Under a satellite's metal floor, this part carries the hinge of a live radio aerial and must insulate it. The hinge axis crosses a point 20 mm below the floor's underside and 23 mm outside its edge, so that end of the part overhangs, and leans 45 degrees; from there M4 screws come down through the floor 84 and 105 mm along the folded rod, 9 mm outboard. The pivot runs in two 8 x 16 x 5 mm bearings with a 6 mm spacer between, and its clipped end reaches 18.2 mm deep. In the plane square to the axis, with x along the folded rod and y toward the floor, it also takes 4 mm stop pins at (17, 10) and (-19.1, -5), an M4 damper post at (48, 9) and an M2 latch screw at (-18.5, 2). Spin puts 1.6 N m across the pivot. Eight yearly.

Phenolic laminate insulates, machines well and takes threads, so the mount can be one solid piece. A strip is bevelled at 45 degrees, sawn into 140 mm lengths, then drilled, reamed and tapped in a jig. The bevel is the hinge's face, which makes every hinge hole square to it.

The section is 36 mm wide and 36 mm high at its thick side, falling to 4 mm. That depth is needed: the bearing bore is 16.02 mm across and 16 mm deep, and a 13 mm relief runs on to 19 mm for the pivot's end and clip. About 2 mm of laminate remains behind it on both sides.

The bearings' middles are 11 mm apart, so 1.6 N m loads each with 145 N, under 2 MPa on its seat. Two M4 threads, 14 mm deep, hold the mount at its far end. The stop pins' holes are 12 and 8 mm deep, and the pins are bonded in.

The part in build123d (millimetres):

```python
"""Aerial mount. An insulating wedge: its slope leads the rod outward and 30 degrees down."""

import math
from build123d import *

def sin(degrees):
    return math.sin(math.radians(degrees))


def cos(degrees):
    return math.cos(math.radians(degrees))


def tan(degrees):
    return math.tan(math.radians(degrees))


PITCH = {2: 0.4, 2.5: 0.45, 3: 0.5, 4: 0.7, 5: 0.8, 6: 1, 8: 1.25, 10: 1.5, 12: 1.75}
BEARINGS = {"683": (3, 4.3, 7, 3), "684": (4, 5.6, 9, 4), "685": (5, 6.9, 11, 5), "688": (8, 10.6, 16, 5),
            "6016": (80, 94, 125, 22)}  # bore, inner ring, outside, width
SEATS = {size: round(ring[2] + 0.02, 2) for size, ring in BEARINGS.items()}
AERIAL_DROP = 20
AERIAL_TILT = 45
AERIAL_SWING = 135
AERIAL_MOUNT = (-115, 25, -20, 16)  # from and to, along x and y, about the pivot
AERIAL_SCREWS = [(-105, -9), (-84, -9)]
ROOT_R = 8
PIVOT_DEPTH = 16
PIVOT_RELIEF = (13, 19)
TORQUE_POST = (7, 35, 8)
TORQUE_POST_AT = (48, 9)
STOP_D, STOP_AT, STOP_DEPTHS = 4, 17, (12, 8)
LATCH_SCREW = (-18.5, 2)
UNDER = (Align.CENTER, Align.CENTER, Align.MAX)
OVER = Rot(X=180)


def on(points, z=0, frame=Pos(), down=False):
    """Places at these points of a frame's plane at height z, looking up or down."""
    return [frame * Pos(x, y, z) * (OVER if down else Pos()) for x, y in points]


def outline(points, plane=Plane.XY):
    """A sketch through (x, y) or (x, y, corner radius)."""
    with BuildSketch(plane) as sketch:
        Polygon(*[p[:2] for p in points], align=None)
        for x, y, *radius in points:
            if radius:
                fillet(sketch.vertices().sort_by_distance((x, y, 0))[0], radius[0])
    return sketch.sketch


def holes(places, d, depth, mode=Mode.SUBTRACT):
    """Round holes that go into the face at each place."""
    with Locations(*places):
        Cylinder(d / 2, depth, align=UNDER, mode=mode)


def blind_threads(places, size, depth):
    """Tapped holes, drilled three pitches deeper than their thread."""
    holes(places, size, depth)
    holes(places, size - PITCH[size], depth + 3 * PITCH[size])


HINGE = Plane(origin=(0, 0, -AERIAL_DROP), x_dir=(-1, 0, 0), z_dir=(0, sin(AERIAL_TILT), -cos(AERIAL_TILT))).location
STOPS = [Pos(STOP_AT, ROOT_R + STOP_D / 2), Rot(Z=-AERIAL_SWING) * Pos(STOP_AT, -ROOT_R - STOP_D / 2)]
MOUNT_SECTION = [(AERIAL_MOUNT[2], 0), (AERIAL_MOUNT[2], -AERIAL_DROP - AERIAL_MOUNT[3]), (-AERIAL_MOUNT[3], -AERIAL_DROP - AERIAL_MOUNT[3]),
                 (AERIAL_MOUNT[3], AERIAL_MOUNT[3] - AERIAL_DROP), (AERIAL_MOUNT[3], 0)]

with BuildPart() as mount:
    extrude(outline(MOUNT_SECTION, Plane.YZ.offset(AERIAL_MOUNT[0])), amount=AERIAL_MOUNT[1] - AERIAL_MOUNT[0], dir=(1, 0, 0))
    blind_threads(on(AERIAL_SCREWS), 4, 14)
    holes([HINGE], SEATS["688"], PIVOT_DEPTH)
    with Locations(HINGE * Pos(0, 0, -PIVOT_DEPTH)):
        Cone(PIVOT_RELIEF[0] / 2, SEATS["688"] / 2, (SEATS["688"] - PIVOT_RELIEF[0]) / 2 / tan(59), align=UNDER, mode=Mode.SUBTRACT)  # the drill's point
    holes([HINGE], *PIVOT_RELIEF)
    blind_threads(on([TORQUE_POST_AT], 0, HINGE), 4, TORQUE_POST[2] + 2)
    blind_threads(on([LATCH_SCREW], 0, HINGE), 2, 5.5)
    for stop, depth in zip(STOPS, STOP_DEPTHS):
        holes([HINGE * stop], STOP_D + 0.1, depth)

result = mount.part
```
